This is the visible top of a round robot vacuum, glossy and free of screws, made 60,000 times a year. Datum: floor under the centre, forward -y, mm.
- Chassis: Ø290 seam at z 34, with a lip 2 high, outer radius 143.65. Six 2.6 screws come from below on radius 128 at 12, 62, 118, 168, 240, 300°; joint z 52.
- Lid: radius 115.8, flush, resting at z 64; its front is cut away to radius 33.9 about (0,-123), round the button and the light. Two front tabs 9 wide at x ±44, y -111.5; two rear hooks at 75° and 105°. Opened by a finger.
- Dust bin: 144x140, corners R26, centred at y 22, rim z 63. Underside z 46.3 behind y -1, z 18.7 before it. Catches at x ±78.5, y 26.
- Fan inlet, Ø44 over its seal, at (0,45), top z 43.6. Its duct, 54 wide, blows out at the rear, z 32 to 42.
- Button: oval 31x20.5 at (0,-114.5), on a switch with 1.2 travel. Screw heads at (±21,-114.5), z 56.7. A hand on the top must not press the switch.
- Light Ø3 at (0,-95.5).

Gloss without visible screws points to ABS from a polished cavity, with every boss hanging from the inside. The wall is 2 mm, the top is crowned by 1.5 mm at the lid's edge, and the outer edge is rounded at 7 mm.

Six plain screw bosses would mark the gloss: at the root their walls are 2.0 mm thick, as thick as the top, where about 1.2 mm is the most that keeps sink marks from showing. So the core reaches 0.6 mm deeper into the top, both in each boss's bore and in a ring 1.5 mm wide round its root, broken only by the rib that ties the boss to the side wall. The thickest spot falls from 2.5 to 2.1 mm, and at the rib from 2.6 to 2.2 mm, which is what a wall of 1.2 mm would make under the full top.

The bin's well is moulded in: a shelf over the fan and an open shaft in front of it, 0.8 mm clear of the bin at its rim. That saves a separate tub.

Nine exhaust slots, 4.4 mm wide, run out through the lower edge of the wall, so the core forms them and no slide is needed. The core also passes through the recess floor to form the keepers for the lid's hooks.

Two pegs end at z 57, 0.3 mm over the screw heads. A hand on the top lands on them before the switch has made its travel. A notch 33 mm wide at the rear gives a finger room under the lid.

The model, in CadQuery:

```python
"""Upper shell."""

import math
import cadquery as cq

WALL, THIN, RIB = 2, 1.6, 1.2  # shells; inner mouldings; ribs
DRAFT, FINE_DRAFT = 1, 0.6  # walls; ribs, bosses and catches
BOSS_D = 5.5
PILOT_D = 2.08
RUNNING = 0.2
LEAD_IN = 0.3
BODY_R, HEIGHT = 145, 69
SEAM_Z = 34
CROWN = 1.5  # fall of the top from its middle to the lid's edge
TOP_EDGE_R = 7
SEAM_BEVEL = 0.3
LIP_R = 143.65
LIP_H = 2
LIP_PLAY = 0.35
COLUMN_R, COLUMN_ANGLES = 128, (12, 62, 118, 168, 240, 300)  # shell screws
COLUMN_Z = 52
RELIEF_D, RELIEF = 8.7, 0.6  # the core reaches deeper into the top round each screw boss's root and in its bore, against sink marks
EXHAUST_SLOTS, EXHAUST_PITCH, EXHAUST_W = 9, 6, 4.4  # at the rear, 290 mm2 in all
RECESS_R = 116.3
DECK_Z = 64
TONGUE_Y, TONGUE_R, LID_CORNER_R = -123, 33.4, 7  # the part of the top that carries the button
NOTCH_W, NOTCH_R, NOTCH_Y, NOTCH_Z = 33, 128, 110.3, 57
TAB_X, TAB_W, TAB_TIP, TAB_T, TAB_SWING = 44, 9, -111.5, 1, 8  # the roofs of the tabs' slots rise by the angle that the lid may be lifted
HOOK_ANGLES = (75, 105)
HOOK_W = 7
HOOK_Z = 53.5
BUTTON_Y = -114.5
BUTTON_SIZE = (31, 20.5)
BUTTON_GAP = 0.25
BUTTON_RIM_R = 0.6
BUTTON_GUIDE_Z = 62.5
BUTTON_LEAD_IN = 0.7
BOARD_STOP_D, BOARD_STOP_Z = 4.6, 57  # two pegs end just over the board's screws, so that a load on the top can't work the switch
LIGHT_Y, LIGHT_D = -95.5, 3
GASKET_W = 5
GASKET_SET = 2.7
FAN_Y = 45
FAN_ROOF = 42
FAN_TOP = FAN_ROOF + THIN
INLET_D = 34
BIN_SIZE, BIN_Y, BIN_R, BIN_STEP_Y, BIN_RIM = (144, 140), 22, 26, -1, 63
BIN_SHELF = FAN_TOP + GASKET_SET
BIN_GAP = 0.8
WELL_BOTTOM = 22
EAR_Y = 26
EAR_L = 24
EAR_W = 6.5
CLIP_L = 9
CLICK_W = 6
BOARD_Y = -110.5
BOARD_SCREWS = ((-21, -4), (21, -4), (22, 13), (-22, 13))  # from the board's middle


def tan(degrees):
    return math.tan(math.radians(degrees))


def rounded(size, r=0, at=(0, 0), grow=0):
    """A rectangle with round corners, larger all round by grow."""
    outline = cq.Sketch().push([at]).rect(size[0] + 2 * grow, size[1] + 2 * grow).reset()
    return outline.vertices().fillet(r + grow).reset() if r else outline


def drawn(outline, z0, z1, draft=DRAFT):
    """An outline at height z0, extruded up or down to z1 and narrowing by its draft."""
    prism = cq.Workplane("XY").placeSketch(outline).extrude(abs(z1 - z0), taper=draft)
    return (prism if z1 > z0 else prism.mirror("XY")).translate((0, 0, z0))


def block(size, z0, z1, at=(0, 0), r=0, grow=0, draft=DRAFT):
    return drawn(rounded(size, r, at, grow), z0, z1, draft)


def peg(d, z0, z1, at=(0, 0), draft=0):
    """A boss or a hole of diameter d at z0, which narrows toward z1 by its draft."""
    base, way, length = cq.Vector(*at, z0), cq.Vector(0, 0, z1 - z0), abs(z1 - z0)
    if draft:
        return cq.Workplane(obj=cq.Solid.makeCone(d / 2, d / 2 - length * tan(draft), length, base, way))
    return cq.Workplane(obj=cq.Solid.makeCylinder(d / 2, length, base, way))


def oval(size, z0, z1, grow=0, draft=DRAFT):
    end = grow - abs(z1 - z0) * tan(draft)
    return (
        cq.Workplane("XY", origin=(0, 0, z0))
        .ellipse(size[0] / 2 + grow, size[1] / 2 + grow)
        .workplane(offset=z1 - z0)
        .ellipse(size[0] / 2 + end, size[1] / 2 + end)
        .loft(ruled=True)
    )


def turned(*points):
    """A solid of revolution about z through points (r, z)."""
    return cq.Workplane("XZ").polyline(points).close().revolve(360, (0, 0, 0), (0, 1, 0))


def bore(d, mouth, end, draft=0):
    """A hole with a lead-in at its mouth."""
    way = math.copysign(LEAD_IN, end - mouth)
    return turned((0, mouth), (d / 2 + LEAD_IN, mouth), (d / 2, mouth + way), (d / 2 - abs(end - mouth) * tan(draft), end), (0, end))


def screw_boss(root, top):
    """A boss that rises or hangs from a wall, cored down to it."""
    return peg(BOSS_D, top, root, draft=-FINE_DRAFT).cut(bore(PILOT_D, top, root, draft=FINE_DRAFT))


def swung(piece, angle):
    """A piece turned about the shell's axis."""
    return piece.rotate((0, 0, 0), (0, 0, 1), angle)


EAR_X = BIN_SIZE[0] / 2 + EAR_W


def upper_skin(inset=0):
    """The solid within the shell's outer face, or within a face that lies inset inside it: a crowned top, a round edge and a drafted wall."""
    bottom, r, top = SEAM_Z + SEAM_BEVEL, BODY_R - inset, HEIGHT - inset
    x = r - (HEIGHT - CROWN - bottom) * tan(DRAFT)
    fall = CROWN * (x / RECESS_R) ** 2
    crown_r = (x**2 + fall**2) / (2 * fall)
    middle = (x / 2, top - crown_r + math.sqrt(crown_r**2 - (x / 2) ** 2))
    return (
        cq.Workplane("XZ")
        .moveTo(0, top)
        .threePointArc(middle, (x, top - fall))
        .lineTo(r, bottom)
        .lineTo(r, bottom - 5)
        .lineTo(0, bottom - 5)
        .close()
        .revolve(360, (0, 0, 0), (0, 1, 0))
        .edges(cq.selectors.NearestToPointSelector((0, 0, top - fall)))
        .fillet(TOP_EDGE_R - inset)
    )


def recess_outline(grow=0):
    return (
        cq.Sketch()
        .push([cq.Location(cq.Vector(0, 0, 0), cq.Vector(0, 0, 1), -90)])
        .circle(RECESS_R + grow)
        .push([(0, TONGUE_Y)])
        .circle(TONGUE_R - grow, mode="s")
        .reset()
        .vertices()
        .fillet(LID_CORNER_R + grow)
        .reset()
    )


def notch_outline(grow=0):
    return (
        cq.Sketch()
        .circle(NOTCH_R + grow)
        .push([(0, NOTCH_R)])
        .rect(NOTCH_W + 2 * grow, 2 * (NOTCH_R - NOTCH_Y + grow), mode="i")
        .reset()
        .vertices()
        .fillet(1 + grow)
        .reset()
    )


def bin_deep_outline(grow=0):
    """The front of the bin, which reaches down to the suction mouth."""
    front, back = BIN_Y - BIN_SIZE[1] / 2 - grow, BIN_STEP_Y + grow
    return (
        cq.Sketch()
        .push([(0, (front + back) / 2)])
        .rect(BIN_SIZE[0] + 2 * grow, back - front)
        .reset()
        .vertices("<Y")
        .fillet(BIN_R + grow)
        .reset()
        .vertices(">Y")
        .fillet(6 + grow)
        .reset()
    )


def bin_body(grow, top, shelf, bottom):
    """The stepped shape of the bin, or of the well round it; grow is measured at the bin's rim."""
    at = lambda z: grow - (BIN_RIM - z) * tan(DRAFT)
    return [block(BIN_SIZE, top, shelf, (0, BIN_Y), BIN_R, at(top)), drawn(bin_deep_outline(at(shelf)), shelf, bottom)]


def well_bays(grow, top, bottom):
    """Room beside the bin for its clips."""
    return block((2 * EAR_X + 1, EAR_L + 6), top, bottom, (0, EAR_Y), 1, grow)


def click_windows():
    return [block((5, CLICK_W + 2), BIN_SHELF - WALL - 1, BIN_RIM - CLIP_L - 0.2, (side * (EAR_X + 1), EAR_Y)) for side in (-1, 1)]


def tab_slots():
    """Each holds a tab down by its tip; from there its roof rises toward the lid."""
    roof = lambda y: (y, DECK_Z + TAB_T + RUNNING + (y - TAB_TIP) * tan(TAB_SWING))
    front, back = TAB_TIP - 10, TAB_TIP + 20
    below = (
        cq.Workplane("YZ")
        .polyline([(front, SEAM_Z), (back, SEAM_Z), roof(back), roof(front)])
        .close()
        .extrude(BODY_R, both=True)
    )
    return [block((TAB_W + 1.2, 11), DECK_Z - WALL - 1, HEIGHT, (side * TAB_X, TAB_TIP + 4)).intersect(below) for side in (-1, 1)]


def button_lead_in():
    """At the lower edge of the button's guide."""
    return oval(BUTTON_SIZE, BUTTON_GUIDE_Z, BUTTON_GUIDE_Z + BUTTON_LEAD_IN + 0.1, BUTTON_GAP + BUTTON_LEAD_IN, 45).translate((0, BUTTON_Y, 0))


def exhaust_slots():
    return (
        cq.Workplane("XY", origin=(0, BODY_R - 1, SEAM_Z - 1))
        .rarray(EXHAUST_PITCH, 1, EXHAUST_SLOTS, 1)
        .rect(EXHAUST_W, 10)
        .extrude(FAN_ROOF - SEAM_Z + 1, taper=2)
    )


shell = upper_skin().cut(upper_skin(WALL))
rim, rebate = SEAM_Z + SEAM_BEVEL, LIP_R + LIP_PLAY
shell = shell.cut(turned((BODY_R, rim), (BODY_R - SEAM_BEVEL, SEAM_Z), (rebate, SEAM_Z), (rebate - 0.03, SEAM_Z + LIP_H + 0.2),
                         (BODY_R - 5, SEAM_Z + LIP_H + 0.2), (BODY_R - 5, 0), (BODY_R + 1, 0), (BODY_R + 1, rim)))
shell = shell.cut(exhaust_slots())

# all that hangs from the top: the lid's recess, finger notch, button guide, screw bosses and board stops
under = [drawn(recess_outline(WALL), HEIGHT, DECK_Z - WALL), drawn(notch_outline(WALL), HEIGHT, NOTCH_Z - WALL),
         oval(BUTTON_SIZE, HEIGHT, BUTTON_GUIDE_Z, BUTTON_GAP + THIN).translate((0, BUTTON_Y, 0))]
under += [swung(screw_boss(HEIGHT, COLUMN_Z).translate((COLUMN_R, 0, 0)), a) for a in COLUMN_ANGLES]
under += [peg(BOARD_STOP_D, BOARD_STOP_Z, HEIGHT, (x, BOARD_Y + y), -FINE_DRAFT).cut(peg(BOARD_STOP_D - 2 * RIB, BOARD_STOP_Z, HEIGHT, (x, BOARD_Y + y), FINE_DRAFT))
          for x, y in BOARD_SCREWS[:2]]
under += [swung(block((14, RIB + 0.1), HEIGHT, COLUMN_Z + 4, (COLUMN_R + 9, 0), draft=FINE_DRAFT), a) for a in COLUMN_ANGLES]
relieved = upper_skin(WALL - RELIEF)
for a in COLUMN_ANGLES:
    shell = shell.cut(swung(peg(RELIEF_D, HEIGHT, COLUMN_Z, (COLUMN_R, 0), -DRAFT), a).intersect(relieved))
within = upper_skin(WALL - RELIEF - 0.2)  # so high that the bosses and their ribs still join the top where it is relieved
for piece in under:
    shell = shell.union(piece.intersect(within))
shell = shell.cut(oval(BUTTON_SIZE, HEIGHT, BUTTON_GUIDE_Z, BUTTON_GAP + 0.07, FINE_DRAFT).translate((0, BUTTON_Y, 0)))
button_rim = cq.selectors.BoxSelector(
    (-BUTTON_SIZE[0] / 2 - 1, BUTTON_Y - BUTTON_SIZE[1] / 2 - 1, HEIGHT - WALL),
    (BUTTON_SIZE[0] / 2 + 1, BUTTON_Y + BUTTON_SIZE[1] / 2 + 1, HEIGHT),
)
shell = shell.edges(button_rim).fillet(BUTTON_RIM_R)
for piece in (drawn(recess_outline(0.1), HEIGHT + 1, DECK_Z), drawn(notch_outline(), HEIGHT + 1, NOTCH_Z), peg(LIGHT_D, HEIGHT, DECK_Z, (0, LIGHT_Y))):
    shell = shell.cut(piece)
for piece in (*tab_slots(), button_lead_in()):
    shell = shell.cut(piece)
for a in HOOK_ANGLES:  # a slot for each of the lid's hooks, and the keeper that it catches under
    shell = shell.union(swung(block((THIN, HOOK_W + 1), DECK_Z - WALL, HOOK_Z - 0.25, (RECESS_R - 0.2 + THIN / 2, 0), draft=FINE_DRAFT), a))
    shell = shell.cut(swung(block((4, HOOK_W + 1.5), DECK_Z, DECK_Z - WALL, (RECESS_R - 2.2, 0), draft=0), a))

# the bin's well: a shelf over the fan, and an open shaft over the suction mouth
for piece in (*bin_body(BIN_GAP + WALL, DECK_Z, BIN_SHELF - WALL, WELL_BOTTOM), well_bays(WALL, DECK_Z, BIN_SHELF - WALL)):
    shell = shell.union(piece)
for piece in (*bin_body(BIN_GAP, DECK_Z, BIN_SHELF, WELL_BOTTOM), well_bays(0, DECK_Z, BIN_SHELF)):
    shell = shell.cut(piece)
for piece in (peg(INLET_D + 2 * GASKET_W + 4, BIN_SHELF, BIN_SHELF - WALL, (0, FAN_Y)), *click_windows()):
    shell = shell.cut(piece)

result = shell
```
